- Holds a camera's pan servo above the controller case of a small tracked robot.
- Datum: centre of the footprint on the flat deck, x rearward.
- Below it: a case 66 wide and 26 high, with at least 12 of free height above for leads.
- Deck: 2.9 mm screws come up at (±22, ±41), about 7 mm into the part. Conical pips, 3.4 wide and 1.2 high, stand at (±10, ±45).
- On top, 40 to 48 above the deck: a servo holder, 43 x 30.4, centred at (-2, 5). Its 2.2 mm screws pass up through the part at (-8.5, 5 ± 12.75); it has conical sockets, 3.8 wide, at (4.5, 5 ± 12.75).
- Tracks run from y 44 outwards, and pass at least 40 above the deck at x -30.
- Load: about 0.2 kg on top, and 0.4 N m of twist from the servo.
- Indoors; 2 a year.

The part is an arch with one section throughout, 60 mm long. Standing on its end face it prints in PLA without support, and every layer runs round the whole arch.

The walls are 3.5 mm thick. Inside, the arch is 72 mm wide and 40.5 mm high, which leaves 3 mm at each side of the case and 14.5 mm above it for leads. The top lies 44 mm above the deck.

The legs are 79 mm apart over their outer faces, inside the tracks. Below 33 mm they flare to 98 mm, under the tracks' upper runs. Each foot is then 13 mm wide, enough to take the screws in 2.4 mm pilots and the deck's pips. The holes over the pips run out through the flare.

Two conical pips on top locate the servo holder beside its two screw holes.

The model, in FreeCAD:

```python
"""Bridge."""

import math

import FreeCAD as App
import Part
from FreeCAD import Vector

SCREW_PILOT = 2.4
SMALL_CLEAR = 2.4
PILOT_DEPTH = 10
PIP_D, PIP_H = 3.4, 1.2
FIT = 0.2  # room round a part that lies in a printed seat
BRIDGE_L, BRIDGE_W, BRIDGE_H, BRIDGE_T, BRIDGE_R = 60, 79, 44, 3.5, 6
FOOT_SPAN, FLARE_H = 98, 33
BRIDGE_PIPS = [(i * 10, j * 45) for i in (-1, 1) for j in (-1, 1)]
BRIDGE_SCREWS = [(i * 22, j * 41) for i in (-1, 1) for j in (-1, 1)]
HOLDER_SCREWS = [(-6.5, j * 12.75) for j in (-1, 1)]
HOLDER_PIPS = [(6.5, j * 12.75) for j in (-1, 1)]
MAST_X = -2
MAST_Y = 5


def moved_by(places, x, y=0, turn=1):
    return [(x + turn * u, y + turn * v) for u, v in places]


def point(y, z):
    return Vector(-BRIDGE_L / 2, y, z)


leg, top = BRIDGE_W / 2, BRIDGE_H

# the flare leaves the leg straight down and ends at the foot
flare_out = FOOT_SPAN / 2 - leg
flare_r = (flare_out**2 + FLARE_H**2) / (2 * flare_out)
half_angle = math.asin(FLARE_H / flare_r) / 2
flare_mid = point(leg + flare_r * (1 - math.cos(half_angle)), FLARE_H - flare_r * math.sin(half_angle))

# the outer and inner corner rounds share one centre
corner_y, corner_z = leg - BRIDGE_R, top - BRIDGE_R
inner_r = BRIDGE_R - BRIDGE_T
c45 = math.sqrt(0.5)

arch = Part.Wire([
    Part.LineSegment(point(leg, FLARE_H), point(leg, corner_z)).toShape(),
    Part.Arc(
        point(leg, corner_z),
        point(corner_y + BRIDGE_R * c45, corner_z + BRIDGE_R * c45),
        point(corner_y, top),
    ).toShape(),
    Part.LineSegment(point(corner_y, top), point(0, top)).toShape(),
    Part.LineSegment(point(0, top), point(0, top - BRIDGE_T)).toShape(),
    Part.LineSegment(point(0, top - BRIDGE_T), point(corner_y, top - BRIDGE_T)).toShape(),
    Part.Arc(
        point(corner_y, top - BRIDGE_T),
        point(corner_y + inner_r * c45, corner_z + inner_r * c45),
        point(leg - BRIDGE_T, corner_z),
    ).toShape(),
    Part.LineSegment(point(leg - BRIDGE_T, corner_z), point(leg - BRIDGE_T, 0)).toShape(),
    Part.LineSegment(point(leg - BRIDGE_T, 0), point(FOOT_SPAN / 2, 0)).toShape(),
    Part.Arc(point(FOOT_SPAN / 2, 0), flare_mid, point(leg, FLARE_H)).toShape(),
])
half = Part.Face(arch).extrude(Vector(BRIDGE_L, 0, 0))
bridge = half.fuse(half.mirror(Vector(0, 0, 0), Vector(0, 1, 0))).removeSplitter()

holes = [Part.makeCylinder(SCREW_PILOT / 2, PILOT_DEPTH, Vector(x, y, 0)) for x, y in BRIDGE_SCREWS]
for x, y in BRIDGE_PIPS:  # the locating holes run out through the flare
    holes.append(Part.makeCylinder(SCREW_PILOT / 2, FLARE_H, Vector(x, y, 0)))
    holes.append(Part.makeCone(PIP_D / 2 + FIT, PIP_D / 2 - PIP_H, PIP_H + FIT, Vector(x, y, 0)))
for x, y in moved_by(HOLDER_SCREWS, MAST_X, MAST_Y):
    holes.append(Part.makeCylinder(SMALL_CLEAR / 2, BRIDGE_T, Vector(x, y, top - BRIDGE_T)))
for hole in holes:
    bridge = bridge.cut(hole)

pips = [
    Part.makeCone(PIP_D / 2, PIP_D / 2 - PIP_H, PIP_H, Vector(x, y, top))
    for x, y in moved_by(HOLDER_PIPS, MAST_X, MAST_Y)
]
result = bridge.multiFuse(pips).removeSplitter()
Part.show(result)
```
